Inside the dry box of a pool robot, a 0.9 kg battery pack needs holding down, and the circuit board needs a place above it.

Datum: centre of the pack's base; x along it, y across, z up. The pack is 168 × 38 × 68 mm. Its leads leave the rear long side between x = 12 and 44, at z = 47. Foam pads 3 mm thick lie on its top at x = ±60.

Two bosses for 3.5 mm screws stand at x = ±97, y = 0, with their tops at z = 1. The board's underside lies at z = 80, on four 2.9 mm screws at x = ±80, y = −13 and 15. Keep within y = −23 and +29, where the box wall and the motors begin.

The worst case is a dropped carton: take 50 g, so the pack pushes up with 440 N. The air is dry and warm. One per robot, 20,000 a year.

A cap over the pack can do both jobs. It is one ABS injection moulding: the place is dry, and ABS is stiff and cheap.

The roof is 2.2 mm thick and leaves 2 mm over the pack, so the 3 mm foam pads are squeezed by a third and stop any rattle. The pocket has about 0.4 mm of room a side at the top and widens downward with the draft.

Both long sides are cut away in an arch up to z = 56, which lets the leads out at the rear. What remains above is a channel about 16 mm deep. In the drop, 220 N at each pad, 37 mm inward of the screw that holds it down, gives 8,140 / 293 = 28 MPa, about 70% of the 40 MPa that ABS bears.

Two tabs, 2.5 mm thick and braced by ribs, take the screws at 220 N each. Four posts on the roof carry the board, 8 mm clear of it.

The model, in OpenSCAD:

```openscad
// Battery clamp. The brief's datum, the centre of the pack's base, lies at (0, 52, -45) here; the axes point the same way.

$fn = 96;
eps = 0.01;

WALL = 2.5;
DRAFT = 0.75;
PILOT_DRAFT = 0.55;
CLEAR = 3.9;
BATTERY = [168, 38, 68];
BATTERY_Y = 52;
BATTERY_Z = -45;
PAD_GAP = 2;  // foam 3 thick fills the gap
CLAMP_SCREWS = [for (x = [-97, 97]) [x, BATTERY_Y]];
BOARD_Y = 53;
BOARD_Z = 35;
BOARD_HOLES = [for (x = [-80, 80], y = [-14, 14]) [x, y]];

CLAMP_FOOT = BATTERY_Z + 1;

length = BATTERY[0];
width = BATTERY[1];
height = BATTERY[2];
top = BATTERY_Z + height + PAD_GAP;
x = length / 2 + 0.3;
y0 = BATTERY_Y - width / 2 - 0.3;
y1 = BATTERY_Y + width / 2 + 0.3;

function slope(height, angle = DRAFT) = abs(height) * tan(angle);

// A drafted round post, d across at its tip.
module post(d, root, tip) {
    translate([0, 0, root])
        cylinder(h = tip - root, r1 = d / 2 + slope(tip - root), r2 = d / 2);
}

// The cored hole for a thread-forming screw, d across at its mouth.
module pilot(mouth, floor, d) {
    translate([0, 0, floor])
        cylinder(h = mouth - floor + eps,
                 r1 = d / 2 - slope(mouth - floor, PILOT_DRAFT),
                 r2 = d / 2 + slope(eps, PILOT_DRAFT));
}

// A drafted block with round corners, of these sizes at its root.
module pad(x0, x1, y0, y1, root, tip, r) {
    hull()
        for (u = [x0 + r, x1 - r], v = [y0 + r, y1 - r])
            translate([u, v, root])
                cylinder(h = tip - root, r1 = r, r2 = r - slope(tip - root));
}

// A drafted rib along x, t thick at its tip.
module rib(x0, x1, y, root, tip, t = 1.5) {
    s = slope(tip - root);
    l = x1 - x0;
    w = t + 2 * s;
    translate([(x0 + x1) / 2, y, root])
        linear_extrude(height = tip - root, scale = [(l - 2 * s) / l, t / w])
            square([l, w], center = true);
}

module clamp_arch() {
    x = length / 2 - 8;
    top = BATTERY_Z + height - 12;
    translate([0, 100, 0])
        rotate([90, 0, 0])
            linear_extrude(height = 100)
                polygon([[-x, CLAMP_FOOT - 1], [x, CLAMP_FOOT - 1], [x - 10, top], [10 - x, top]]);
}

module cavity() {
    s = 1 + slope(eps);
    pad(-x - s, x + s, y0 - s, y1 + s, CLAMP_FOOT - eps, top, s);
}

difference() {
    union() {
        pad(-x - 3.2, x + 3.2, y0 - 3.2, y1 + 3.2, CLAMP_FOOT, top + 2.2, 3);

        for (p = CLAMP_SCREWS)
            translate([p[0] - 5 * sign(p[0]), p[1], 0])
                pad(-11, 11, -8, 8, CLAMP_FOOT, CLAMP_FOOT + WALL, 4);

        for (side = [0, 1], v = [-6, 6])
            mirror([side, 0, 0])
                rib(x + 2, CLAMP_SCREWS[1][0] + 3, BATTERY_Y + v, CLAMP_FOOT + 1, CLAMP_FOOT + 14);

        for (p = BOARD_HOLES)
            translate([p[0], BOARD_Y + p[1], 0])
                post(6, top + 1, BOARD_Z);
    }

    cavity();
    clamp_arch();

    for (p = CLAMP_SCREWS)
        translate([p[0], p[1], CLAMP_FOOT - eps])
            cylinder(h = 3 + eps, d = CLEAR);

    for (p = BOARD_HOLES)
        translate([p[0], BOARD_Y + p[1], 0])
            pilot(BOARD_Z, top + 1.4, 2.3);
}
```
